A gripper needs 1,200 of these a year, one at each end of its housing, turned half round about Y; each joins a user's finger to a piston rod and two guide bars. From the centre of the inner face, X outward, the 9.5 mm rod arrives at Y 0, Z 0 with 8 mm flats and an M5 thread, its end at X 4; a plain 12.67 mm shaft at Y 21.4, Z 17 and a toothed one at Y −21.4, Z −17 both end at X 20 with M6 threads, the toothed one in an 11 mm stub 3.3 mm long with a flat 4.6 mm from its axis, facing +Z; two moving 12.67 mm shafts pass at the other corners, up to X 29.7. Fingers use four M6 in a cross on a 31.75 mm circle and 5 mm dowels at Y ±25.4, and load it with 334 N at 100 mm or 1,110 N along Y; a sensor flag needs two M3 6.3 mm apart.

The block moves at every grip, so it is aluminium, 6061-T6, milled and hard anodised. Its thickness of 31.3 mm hides the passing shafts' ends by 1.6 mm.

The plain shaft gets a 12.63 mm press socket, 20 mm deep. In a grip at 100 mm the socket carries 334 × 100 / 2 = 16.7 N·m, or roughly 20 MPa at its edges. The toothed shaft gets a 12.7 mm slip socket with a D-shaped floor that sets the direction of its teeth. The rod gets a slot, 8.2 mm wide and 14 mm long, which stops it turning but lets it find its own line.

All three are drawn home by screws from outside, in counterbores 7 mm deep, so that a finger can lie flat over the heads. The passing shafts have 13.5 mm holes, 0.4 mm clear all round. Sockets are cut in one set-up from the inner face to keep the bars parallel.

The model, in FreeCAD:

```python
"""Jaw. The right jaw, from its inner face at X = 0; turned half round about Y it is the left one."""

import math
import FreeCAD as App
import Part
from FreeCAD import Vector

HEIGHT = 66.4  # along Y
DEPTH = 57.15  # along Z
JAW_T = 31.3
EDGE = 0.25  # outside edges are broken
LEAD_IN = 0.3  # at the mouth of a fit
MOUTH = 0.2  # at the mouth of a tapped or plain hole
M3 = (3, 0.5, 2.5)
M5 = (5, 0.8, 4.2)
M6 = (6, 1.0, 5.0)
DRILL_POINT = 140
REAM_STOCK = 0.2  # on the diameter
REAM_SHORT = 1.0  # a blind hole is drilled so much deeper than it is reamed
DOWEL_D = 5  # H7 for ISO 8734 dowels
DOWEL_DEPTH = 8
ROD_FLATS = 8
ROD_SOCKET_L, ROD_SOCKET_W, ROD_SOCKET = 14, ROD_FLATS + 0.2, 4  # a slot in the jaw, which holds the flats against the screw's torque
GUIDE_D = 12.7
SHAFT_D = GUIDE_D - 0.03
SHAFT_Y, SHAFT_Z = 21.4, 17
OWN_RACK, OWN_SHAFT = (-SHAFT_Y, -SHAFT_Z), (SHAFT_Y, SHAFT_Z)  # y, z: a jaw holds one diagonal; this is the right jaw's
OWN_SHAFTS = [OWN_RACK, OWN_SHAFT]
OTHER_SHAFTS = [(y, -z) for y, z in OWN_SHAFTS]
SHAFT_SOCKET_D, SHAFT_SOCKET = SHAFT_D - 0.04, 20  # press fit
SHAFT_CLEAR = 13.5  # for the other jaw's shafts
KEY_FLAT = 4.6
KEY_SOCKET_D, KEY_SOCKET, KEY_SOCKET_FLAT, KEY_SOCKET_R = 12.4, 3, KEY_FLAT + 0.03, 2.6  # its round corners lie beside the stub
FLAG_X, FLAG_Y = (3.2, 9.5), -31.1  # M3 for a sensor flag
FLAG_TAP, FLAG_DRILL = 6, 7.5
FINGER_PCD, FINGER_TAP, FINGER_DRILL = 31.75, 12, 15  # four M6 in a cross
FINGER_HOLES = [(sy * FINGER_PCD / 2, sz * FINGER_PCD / 2) for sy, sz in ((1, 0), (0, 1), (-1, 0), (0, -1))]
FINGER_DOWEL_PITCH = 50.8
FINGER_DOWELS = [(side * FINGER_DOWEL_PITCH / 2, 0) for side in (-1, 1)]
JAW_SCREWS = ((M6, OWN_SHAFTS), (M5, [(0, 0)]))
SCREW_SEAT = 7  # depth of the counterbores
COUNTERBORES = {M5: (5.5, 10), M6: (6.6, 11)}  # DIN 974: hole, counterbore


def point_length(d):
    """Length of a drill's point."""
    return d / 2 / math.tan(math.radians(DRILL_POINT / 2))


def on_face(outward, points):
    """Places on a face, with Z pointing out of it."""
    turn = App.Rotation(Vector(0, 0, 1), Vector(*outward))
    return [App.Placement(Vector(*point), turn) for point in points]


def inside(spots):
    """Places on the inner face, at (y, z) spots."""
    return on_face((-1, 0, 0), [(0, y, z) for y, z in spots])


def outside(spots):
    """Places on the outer face, at (y, z) spots."""
    return on_face((1, 0, 0), [(JAW_T, y, z) for y, z in spots])


def cut_holes(shape, hole, places):
    """The shape with a hole cut at each place."""
    for place in places:
        shape = shape.cut(hole.transformed(place.toMatrix()))
    return shape


def hole_shape(*steps):
    """A hole under Z = 0, revolved through (diameter, depth) steps."""
    corners = [Vector(0, 0, 0)] + [Vector(d / 2, 0, -depth) for d, depth in steps]
    if steps[-1][0]:
        corners.append(Vector(0, 0, -steps[-1][1]))
    profile = Part.Face(Part.makePolygon(corners + [corners[0]]))
    return profile.revolve(Vector(0, 0, 0), Vector(0, 0, 1), 360)


def plain_hole(d, depth, mouth):
    return hole_shape((d + 2 * mouth, 0), (d, mouth), (d, depth))


def tapped_hole(thread, tapped, drilled):
    d, _, core = thread
    return hole_shape((d + 2 * MOUTH, 0), (d, MOUTH), (d, tapped), (core, tapped), (core, drilled), (0, drilled + point_length(core)))


def reamed_hole(d, reamed, mouth=LEAD_IN):
    pilot, drilled = d - REAM_STOCK, reamed + REAM_SHORT
    return hole_shape((d + 2 * mouth, 0), (d, mouth), (d, reamed), (pilot, reamed), (pilot, drilled), (0, drilled + point_length(pilot)))


def counterbored_hole(thread):
    d, wide = COUNTERBORES[thread]
    return hole_shape((wide + 2 * MOUTH, 0), (wide, MOUTH), (wide, SCREW_SEAT), (d, SCREW_SEAT), (d, JAW_T))


def slot_shape(length, width, depth):
    """A slot along Y, from X = 0 into the jaw."""
    r = width / 2
    s = length / 2 - r
    edges = [
        Part.LineSegment(Vector(0, -s, -r), Vector(0, s, -r)).toShape(),
        Part.Arc(Vector(0, s, -r), Vector(0, s + r, 0), Vector(0, s, r)).toShape(),
        Part.LineSegment(Vector(0, s, r), Vector(0, -s, r)).toShape(),
        Part.Arc(Vector(0, -s, r), Vector(0, -s - r, 0), Vector(0, -s, -r)).toShape(),
    ]
    return Part.Face(Part.Wire(edges)).extrude(Vector(depth, 0, 0))


def key_shape():
    """The key's socket about the X axis, from X = 0: a circle with a flat and round corners."""
    r = KEY_SOCKET_D / 2
    flat = KEY_SOCKET_FLAT
    # Centre of a round corner, which touches both the flat and the circle
    cz = flat - KEY_SOCKET_R
    cy = math.sqrt((r - KEY_SOCKET_R) ** 2 - cz ** 2)
    ty, tz = cy * r / (r - KEY_SOCKET_R), cz * r / (r - KEY_SOCKET_R)
    middle = (math.atan2(cz, cy) + math.pi / 2) / 2
    my, mz = cy + KEY_SOCKET_R * math.cos(middle), cz + KEY_SOCKET_R * math.sin(middle)
    edges = [
        Part.Arc(Vector(0, -ty, tz), Vector(0, 0, -r), Vector(0, ty, tz)).toShape(),
        Part.Arc(Vector(0, ty, tz), Vector(0, my, mz), Vector(0, cy, flat)).toShape(),
        Part.LineSegment(Vector(0, cy, flat), Vector(0, -cy, flat)).toShape(),
        Part.Arc(Vector(0, -cy, flat), Vector(0, -my, mz), Vector(0, -ty, tz)).toShape(),
    ]
    return Part.Face(Part.Wire(edges)).extrude(Vector(KEY_SOCKET, 0, 0))


jaw = Part.makeBox(JAW_T, HEIGHT, DEPTH, Vector(0, -HEIGHT / 2, -DEPTH / 2))
jaw = jaw.makeChamfer(EDGE, jaw.Edges)

# Slot for the piston rod's flats
jaw = jaw.cut(slot_shape(ROD_SOCKET_L, ROD_SOCKET_W, ROD_SOCKET))
slot_mouth = [
    e for e in jaw.Edges
    if abs(e.CenterOfMass.x) < 1e-4
    and abs(e.CenterOfMass.y) < ROD_SOCKET_L / 2
    and abs(e.CenterOfMass.z) < ROD_SOCKET_W / 2 + 0.01
]
jaw = jaw.makeChamfer(LEAD_IN, slot_mouth)

# The guide shaft is pressed in; the rack slips in, and its stub is keyed in the socket's floor
jaw = cut_holes(jaw, plain_hole(SHAFT_SOCKET_D, SHAFT_SOCKET, LEAD_IN), inside([OWN_SHAFT]))
jaw = cut_holes(jaw, plain_hole(GUIDE_D, SHAFT_SOCKET - KEY_SOCKET, LEAD_IN), inside([OWN_RACK]))
jaw = jaw.cut(key_shape().translated(Vector(SHAFT_SOCKET - KEY_SOCKET, *OWN_RACK)))

# Each is drawn home by a screw from outside
for thread, spots in JAW_SCREWS:
    jaw = cut_holes(jaw, counterbored_hole(thread), outside(spots))

# The other jaw's shafts pass freely
clear_hole = hole_shape(
    (SHAFT_CLEAR + 2 * LEAD_IN, 0),
    (SHAFT_CLEAR, LEAD_IN),
    (SHAFT_CLEAR, JAW_T - MOUTH),
    (SHAFT_CLEAR + 2 * MOUTH, JAW_T),
)
jaw = cut_holes(jaw, clear_hole, inside(OTHER_SHAFTS))

# Finger mount
jaw = cut_holes(jaw, tapped_hole(M6, FINGER_TAP, FINGER_DRILL), outside(FINGER_HOLES))
jaw = cut_holes(jaw, reamed_hole(DOWEL_D, DOWEL_DEPTH), outside(FINGER_DOWELS))

# Sensor flag's threads
flag_places = on_face((0, 0, 1), [(x, FLAG_Y, DEPTH / 2) for x in FLAG_X])
jaw = cut_holes(jaw, tapped_hole(M3, FLAG_TAP, FLAG_DRILL), flag_places)

result = jaw.removeSplitter()
Part.show(result)
```
